Each arm of a small black toy drone gets a coloured ring round the upper half of its neck, purely as decoration.

- The neck's section stands on a flat seam. Each side is an arc of 4.4 mm radius through 56 degrees, and a 10.7 mm radius joins them over the top. It is 15.8 mm wide and 5.5 mm high.
- Along the arm the neck is at its slimmest here and swells both ways. Air slots begin 4 mm outward of the middle.
- The ring must end at the seam, so that the shells can still be parted.
- It is handled often and lands in grass; it carries no load and should add next to no mass.
- 200,000 a year.

With no load to carry and 200,000 to make, a strip of self-adhesive PVC film is enough. It is blanked on a steel-rule die and laid warm over the neck, and it avoids masking and painting a black shell.

The film is 0.2 mm thick. The strip is about 21.5 mm long, the length of the two side arcs and the top arc together, so both ends finish at the seam and the shells come apart without cutting it.

I keep it 2.3 mm wide. Over that width at the slimmest place the neck hardly changes section, so a flat strip lies down without wrinkling. It also stays well clear of the air slots.

The model, in build123d:

```python
"""Arm band. A strip of self-adhesive film over the neck of an upper arm."""

import math
from build123d import *

BAND_W = 2.3
BAND_T = 0.2
BAND_ARCS = (4.4, 10.7, 56)  # side radius, top radius, the side's angle


def polar(radius, angle):
    return radius * math.cos(math.radians(angle)), radius * math.sin(math.radians(angle))


side_r, top_r, angle = BAND_ARCS
x, z = polar(top_r - side_r, angle)
with BuildPart() as band:
    with BuildSketch(Plane.YZ):
        with BuildLine():
            for more in (0, BAND_T):
                CenterArc((x, 0), side_r + more, 0, angle)
                CenterArc((0, -z), top_r + more, angle, 180 - 2 * angle)
                CenterArc((-x, 0), side_r + more, 180 - angle, angle)
            for side in (-1, 1):
                Line((side * (x + side_r), 0), (side * (x + side_r + BAND_T), 0))
        make_face()
    extrude(amount=BAND_W / 2, both=True)

result = band.part
```
